A gearmotor stands on this shelf, high on a machine's column. The datum is the middle of the reducer's foot pattern: four M8 threads at 100 mm in x by 64 mm in y, in a sole of 138 x 86 mm.

With its sprocket the unit weighs 21 kg; 12.7 kg of that is the motor, whose middle hangs 260 mm out towards -x. A chain at y = +80 pulls down with up to 1 kN, leaning 15 degrees towards -x, on either side of a sprocket of 61 mm radius whose shaft is 115 mm above the shelf.

From below, a 12 mm upright plate along x supports the shelf at y = -95 to -83. At x = -81 it steps up past the shelf's end, and a junction box on its -y face, level with the shelf, ends at x = -86. A 12 mm gusset runs from it along x = 0 to y = +42. A signal lamp with a 56 mm round base and an M16 stem, 22 mm long, stands at (62, -127). A sheet guard passes at y = +58. Indoors, 20 a year.

The plate must spread the reducer's four bolts on to one gusset that runs between them. At worst the overhanging motor, the chain's lean and its torque tip the unit along x by about 32 + 30 + 61 = 123 N m, or 1,230 N at each pair of bolts. The weight and the chain's pull add about 590 N on the side that is pressed down, 1,820 N in all, or 910 N a bolt. The chain also pulls 80 mm out in y, beyond the sole: 966 x 0.08 = 77 N m, which over the bolts' 64 mm puts another 600 N on the bolt nearer the chain, 1,510 N in all. The bolts stand 44 mm from the gusset's face. On a 12 mm plate, over half the sole's 86 mm, that bends it to 1,510 x 44/1,032 = 64 MPa, well below the 235 MPa at which S235 yields. The 12 mm also matches its supports for welding and gives the M16 stem a full thread, with room for a lock nut below.

S235 is laser-cut to 175 x 212 mm with 10 mm corners. It starts at x = -81, against the upright plate's step and 5 mm clear of the junction box, ends at y = +55, 3 mm short of the guard, and reaches just past the lamp's base on its two outer sides. The bolt holes are 9 mm; the lamp's hole is tapped M16.

The model, in FreeCAD:

```python
"""Drive shelf. The origin is the datum in x and y, at the plate's underside; the constants for places are in the machine's own coordinates."""

import math
import FreeCAD as App
import Part
from FreeCAD import Vector

SIDES = (-1, 1)  # the two signs, in x and in y
CLEAR = {4: 4.5, 5: 5.5, 6: 6.6, 8: 9, 10: 11, 12: 13.5}  # clearance holes, ISO 273 medium


def sin(a):
    return math.sin(math.radians(a))


def cos(a):
    return math.cos(math.radians(a))


def reach(start, length, lean):
    """The point (x, z) that lies length from start, leaning from upright towards +x."""
    return start[0] + length * sin(lean), start[1] + length * cos(lean)


PLATE_T = 12
CRANK = (1020, 850)
CHAIN_PITCH = 12.7
CHAIN_RUN = 93
CHAIN_LEAN = 15
CHAIN_CENTRES = CHAIN_RUN * CHAIN_PITCH
WHEEL = reach(CRANK, CHAIN_CENTRES, CHAIN_LEAN)
DRIVE_Y = 245
REDUCER_BOLTS = (100, 64)
SHELF_X = (1245, 1420)
SHELF_Y = (88, 300)
TOWER = (1388, 118)


def less(p, origin):
    return p[0] - origin[0], p[1] - origin[1]


def grid(dx, dy):
    return [(a * dx / 2, b * dy / 2) for a in SIDES for b in SIDES]


def holes(points, d):
    return [Part.makeCylinder(d / 2, PLATE_T, Vector(x, y, 0)) for x, y in points]


origin = (WHEEL[0], DRIVE_Y)
x, y = less((SHELF_X[0], SHELF_Y[0]), origin)
shelf = Part.makeBox(SHELF_X[1] - SHELF_X[0], SHELF_Y[1] - SHELF_Y[0], PLATE_T, Vector(x, y, 0))
shelf = shelf.makeFillet(10, [e for e in shelf.Edges if e.BoundBox.ZLength > PLATE_T / 2])
shelf = shelf.cut(holes(grid(*REDUCER_BOLTS), CLEAR[8]) + holes([less(TOWER, origin)], 16))

result = shelf
Part.show(result)
```
